- Spring and switch layer for three thumb keys, lying on a printed circuit board.
- Datum: the board's top, at the pod's centre; positions are x, y.
- Keys at (-9.6, 5.9), (-5.7, -5.4) and (4.6, -10.7). Their feet are 5.2 across and end 2.8 above the board.
- Each key closes a contact on the board after 0.4 of travel, at about 1 N, and returns by itself.
- Bought carbon pills, 3 across and 0.5 thick, make the contact.
- Locating pegs, 1.4 across, at (-13, -1.6) and (10.5, -6.5), with 2.6 shoulders 0.7 above the board.
- A stick module, 15 x 15 with 3 mm corners, stands at (5.4, 5.2) and must stay clear.
- Damp air.
- 100 a year.

Three springs and three contacts in one loose piece call for an elastic mat. It is silicone of 55 Shore A, pressed in a two-part mould over the carbon pills.

Each key has a plunger 4.6 across whose top meets the key's foot 2.8 above the board. A thin web carries it: 0.3 thick, leaning at 45 degrees, rising 0.6. This web gives way under the thumb and returns the key; the 1 N is an estimate to be tested. The pill hangs 0.4 above the board, which sets the travel.

Under each key the sheet is a disc 10.4 across and 0.7 thick, flush with the pegs' shoulders. Bridges 5 wide join the discs and run to the two 1.5 peg holes, so one piece places all three contacts and passes round the stick module. A groove 0.8 wide and 0.25 deep vents each dome; without it, trapped air would resist the key.

The part in OpenSCAD (millimetres):

```openscad
// Key mat.

$fn = 96;
eps = 0.01;

KEYS = [[-9.6, 5.9], [-5.7, -5.4], [4.6, -10.7]];  // A, B, menu
KEY_TRAVEL = 0.4;
KEY_FOOT = -5;
MAT_THICK = 0.7;
MAT_R = 5.2;
PLUNGER_R = 2.3;
DOME_WEB = 0.3;
DOME_RISE = 0.6;
PILL_D = 3;
PILL_THICK = 0.5;
MAT_PEGS = [[-13, -1.6], [10.5, -6.5]];
MAT_PEG_D = 1.4;
MAT_VENT = [0.8, 0.25];
POD_BOARD_TOP = -7.8;

// A key's dome with its plunger, or the hollow under it; z = 0 is the board. The web leans at 45 degrees.
top = KEY_FOOT - POD_BOARD_TOP;
shoulder = KEY_TRAVEL + PILL_THICK;
neck = MAT_THICK + DOME_RISE;
foot = PLUNGER_R + DOME_RISE;
wall = DOME_WEB * sqrt(2);

module mat_dome() {
    rotate_extrude()
        polygon([
            [0, 0], [foot, 0], [foot, MAT_THICK], [PLUNGER_R, neck],
            [PLUNGER_R - 0.05, top], [0, top]
        ]);
}

module mat_hollow() {
    rotate_extrude()
        polygon([
            [0, -eps], [foot - wall + 0.05, -eps], [foot - wall + 0.05, 0],
            [foot - wall, MAT_THICK], [PLUNGER_R - wall, neck],
            [PILL_D / 2 + 0.05, neck], [PILL_D / 2, shoulder], [0, shoulder]
        ]);
    mat_vent();
}

// the air's way out
module mat_vent() {
    size = [MAT_R + 0.2 - PLUNGER_R, MAT_VENT[0] / 1 * 0 + MAT_VENT[0]];
    inset = MAT_VENT[1] * tan(10);
    rotate([0, 0, 225])
        translate([PLUNGER_R + size[0] / 2, 0, 0])
            hull() {
                translate([0, 0, -eps])
                    linear_extrude(eps)
                        square(size, center = true);
                linear_extrude(MAT_VENT[1], scale = [1 - 2 * inset / size[0], 1 - 2 * inset / size[1]])
                    square(size, center = true);
            }
}

module slot(a, b, d) {
    hull()
        for (at = [a, b])
            translate(at) circle(d = d);
}

module mat_outline() {
    for (at = KEYS)
        translate(at) circle(MAT_R);
    slot(KEYS[0], KEYS[1], 5);
    slot(KEYS[1], KEYS[2], 5);
    slot(KEYS[1], MAT_PEGS[0], 5);
    slot(KEYS[2], MAT_PEGS[1], 5);
}

difference() {
    union() {
        linear_extrude(MAT_THICK) mat_outline();
        for (at = KEYS)
            translate(at) mat_dome();
    }
    for (at = KEYS)
        translate(at) mat_hollow();
    for (at = MAT_PEGS)
        translate([at[0], at[1], -eps])
            cylinder(d = MAT_PEG_D + 0.1, h = MAT_THICK + 2 * eps);
}
```
